This is the outer half of a removable battery worn in the small of the back, 5,000 a year; it must survive knocks, keep out splashes and meet UL 94 V-0. With x backward, y across and z up from the back unit's centre, in axes that lean with the unit so that x rises 29° to the back, it closes a case whose rim lies at x = 31, 164 mm wide, from z = −22 to 40, with locating tongues 0.7 mm thick and 1 mm high on both end walls, flush with their inner faces, from z = −10 to 30. Inside are two rows of 21.3 mm cells at x = 27.9, z = −1.2 and 20.6, and a board whose soldered tabs reach x = 41 between z = 4 and 16. A push button 25.1 × 3.75 mm comes through at z = −16.3, in a tunnel 30.7 mm wide outside, with its top at z = −12.9, that must stay shut off from the cells; its shoulders rest on the cover under 5 N.

Flame-retardant PC-ABS meets V-0, takes knocks and welds to a case of the same plastic, so the joint needs no screws or gasket. The shape is curved in two directions, which calls for moulding.

The wall is 1.6 mm. The back is an arc of 64 mm radius that reaches x = 44.6, so its inside clears the tabs. The upper part is a scooped facet between two end ridges.

Rebates in the end walls take the case's tongues and line the halves up for welding. Round the button the plastic runs down to the joint plane, where it closes the tunnel's end and is welded with the rim. Water that enters beside the button therefore stays out of the cells. That takes an unbroken weld, and a flat joint face would give the ultrasound nothing to melt first. So a pointed ridge 0.4 mm high and 0.5 mm wide runs along the rim and over the tunnel's walls; it fits the 0.7 mm of rim left beside the rebates. The weld melts it flat, and the halves close at x = 31. Only 10 mm of the rim below the button has no ridge: there the case's rim is open for the latch's hook, on the tunnel's side of the seal. The 25.3 × 4 mm window leaves a ledge for the button's shoulders. All openings face the draw, so no slides are needed.

CAD program (build123d, mm):

```python
"""Battery cover."""

import functools
import math
from build123d import *

ARM_X, ARM_HEIGHT, ARM_SLOPE = 144, 479, 29  # the back unit's centre in the product's level side view, and its tilt
POD_HALF = 82
POD_BACK = 183.5
POD_LEDGE = 475
SLOPE_X, LEDGE_Z = 12.3, -19
BATTERY_SPLIT = 31
BATTERY_TOP = 40
BATTERY_WALL = 1.6
BACK_X, BACK_Z, BACK_R, BACK_FOOT = 44.6, 14, 64, -20.6  # the battery's back, an arc
FACET = [(36.5, 38), (42, 28)]  # the ridge at each end of the facet above it
LATCH_Z = -16.3
LATCH_W = 25
LATCH_H = 4
TUNNEL_W, TUNNEL_WALL = 28, 1.2
RIDGE_W, RIDGE_H, HOOK_GAP = 0.5, 0.4, 10  # the ridge that the ultrasound melts, and its gap where the case's rim is open for the latch's hook


def rounded_wire(corners, closed=True):
    """Straight lines through corners (x, y) or (x, y, radius)."""
    points, turns = [Vector(*c[:2]) for c in corners], []
    for k, (p, corner) in enumerate(zip(points, corners)):
        if len(corner) < 3 or not corner[2]:
            turns.append([p])
            continue
        back, on = (points[k - 1] - p).normalized(), (points[(k + 1) % len(points)] - p).normalized()
        half = math.radians(back.get_angle(on)) / 2
        leg = corner[2] / math.tan(half)
        turns.append([p + back * leg, p + (back + on).normalized() * corner[2] * (1 / math.sin(half) - 1), p + on * leg])
    lines = [Edge.make_line(a[-1], b[0]) for a, b in zip(turns, turns[1:] + turns[:closed]) if (a[-1] - b[0]).length > 1e-5]
    return Wire(lines + [Edge.make_three_point_arc(*turn) for turn in turns if len(turn) == 3])


def rounded_face(corners):
    face = Face(rounded_wire(corners))
    return face if face.normal_at().Z > 0 else -face


def slab(width, height, radius=0.0, at=(0, 0)):
    return rounded_face([(at[0] + i * width / 2, at[1] + j * height / 2, radius) for i, j in ((-1, -1), (1, -1), (1, 1), (-1, 1))])


def prism(face, start, end, draft=0.0, plane=Plane.XY):
    """A face raised from one level to another; with draft it narrows on the way."""
    with BuildPart() as raised:
        base = plane * Pos(0, 0, start) * (face if end > start else -face)
        extrude(base, amount=abs(end - start), dir=base.normal_at(), taper=draft)
    return raised.part


def in_pod(x, height):
    """A place in the product's level side view, given in the back unit's leaning axes, x and z."""
    return tuple(Vector(x - ARM_X, height - ARM_HEIGHT).rotate(Axis.Z, -ARM_SLOPE))[:2]


ALONG_X = Plane.YZ  # sketches of y and z, raised along +x


def ledge(x, lift=0.0):
    """The height of the ledge that the battery stands on."""
    back = in_pod(POD_BACK, POD_LEDGE)
    return LEDGE_Z + (back[1] - LEDGE_Z) * (x - SLOPE_X) / (back[0] - SLOPE_X) + lift


def tunnel_outline():
    """The closed tunnel that keeps the latch's two openings apart from the cells, in y and z."""
    return slab(TUNNEL_W + 2 * TUNNEL_WALL + 0.3, 12, 1.5, (0, LATCH_Z + LATCH_H / 2 + 0.2 + TUNNEL_WALL - 6))


def tongues(play=0.0):
    """On the case's end walls."""
    inner = POD_HALF - BATTERY_WALL
    return [prism(slab(0.7 + 8 * play, 40 + 2 * play, at=(way * (inner + 0.35 - 3 * play), 10)), BATTERY_SPLIT, BATTERY_SPLIT + 1 + play, 3, ALONG_X) for way in (-1, 1)]


@functools.cache
def battery_back(wall=0.0):
    """The battery's sculpted back as a solid, or with a wall the room inside it."""
    rim, low, high = BATTERY_SPLIT - bool(wall), ledge(BATTERY_SPLIT, 0.3 + wall), BATTERY_TOP - wall

    def section(y, crease, scoop, sink=0.0):
        """The back up to its crease, and the facet, which is scooped out between the end ridges; sink rounds the ends off."""
        arc = [(BACK_X - BACK_R + math.sqrt(BACK_R**2 - (z - BACK_Z) ** 2), z) for z in (crease + (BACK_FOOT - crease) * k / 3 for k in range(4))]
        (x0, z0), (x1, z1) = ((x - scoop * dip, z - scoop * dip * 0.6) for (x, z), dip in zip(FACET, (0.5, 1)))
        facet = [(x0, z0), (x1, z1), (max((x1 + arc[0][0]) / 2 + 0.7 - 0.4 * scoop, 42.6), (z1 + crease) / 2)]
        points = [Vector(BATTERY_SPLIT + (x - BATTERY_SPLIT) * (1 - sink), y, z) for x, z in [(BATTERY_SPLIT, BATTERY_TOP), *facet, *arc, (BATTERY_SPLIT, ledge(BATTERY_SPLIT, 0.3))]]
        inner = [p + (b - a).normalized().cross(Vector(0, -1, 0)) * wall for a, p, b in zip(points, points[1:], points[2:])]
        points = [Vector(rim, y, high), *inner, Vector(rim, y, low)]
        return Wire([Edge.make_spline(points[:5]), Edge.make_spline(points[4:]), Edge.make_line(points[-1], points[0])])

    half, ridge = POD_HALF - wall, POD_HALF - 6.5 - wall / 3
    rows = [(1, 0, 0), (0.85, 7, 0.5), (0.65, 12, 1.2), (0.35, 15, 1.6)]
    middle = [section(share * ridge, *rest) for share, *rest in flipped(rows) + [(0, 16, 1.6)] + rows[::-1]]
    with BuildPart() as back:
        add(Solid.make_loft(middle))
        for way in (-1, 1):
            add(Solid.make_loft([section(way * y, 0, 0, sink) for y, sink in ((ridge, 0), (half - 2.4, 0.14), (half - 0.1, 0.48))], ruled=True))
        add(prism(slab(2 * half - 0.25, 100), BATTERY_SPLIT - 1, 50, 1, ALONG_X), mode=Mode.INTERSECT)
    return back.part


def button_window():
    return prism(slab(LATCH_W + 0.3, LATCH_H, LATCH_H / 2 - 0.15, (0, LATCH_Z)), BATTERY_SPLIT, 42, -0.7, ALONG_X)


def cover_room():
    """The room inside the battery's cover, less the end of the latch's tunnel, which is welded with the rim."""
    with BuildPart() as room:
        add(battery_back(BATTERY_WALL))
        add(prism(tunnel_outline(), BATTERY_SPLIT, 42, -1, ALONG_X), mode=Mode.SUBTRACT)
        add(tongues(0.05))
    return room.part


def weld_ridge():
    """Pointed strips along the rim and over the tunnel's walls, rooted 0.1 deep in the joint face."""
    top, low = BATTERY_TOP - BATTERY_WALL / 2, ledge(BATTERY_SPLIT, 0.3 + BATTERY_WALL / 2)
    end = POD_HALF - 0.5  # outside the rebates
    side, roof = TUNNEL_W / 2 + 0.7, LATCH_Z + LATCH_H / 2 + 0.75
    root, half = BATTERY_SPLIT + 0.1, RIDGE_W / 2 * (RIDGE_H + 0.1) / RIDGE_H
    section = lambda at: rounded_face([(BATTERY_SPLIT - RIDGE_H, at), (root, at - half), (root, at + half)])
    level = [(top, -end, end), (roof, -side, side), (low, HOOK_GAP / 2, end), (low, -HOOK_GAP / 2, -end)]
    upright = [(way * y, low, high) for y, high in ((end, top), (side, roof)) for way in (-1, 1)]
    return [prism(section(z), *run, plane=Plane.XZ) for z, *run in level] + [prism(section(y), *run) for y, *run in upright]


def flipped(corners):
    return [(-along, *rest) for along, *rest in corners]


with BuildPart() as cover:
    add(battery_back())
    add([cover_room(), button_window()], mode=Mode.SUBTRACT)
    add(weld_ridge())

result = cover.part
```
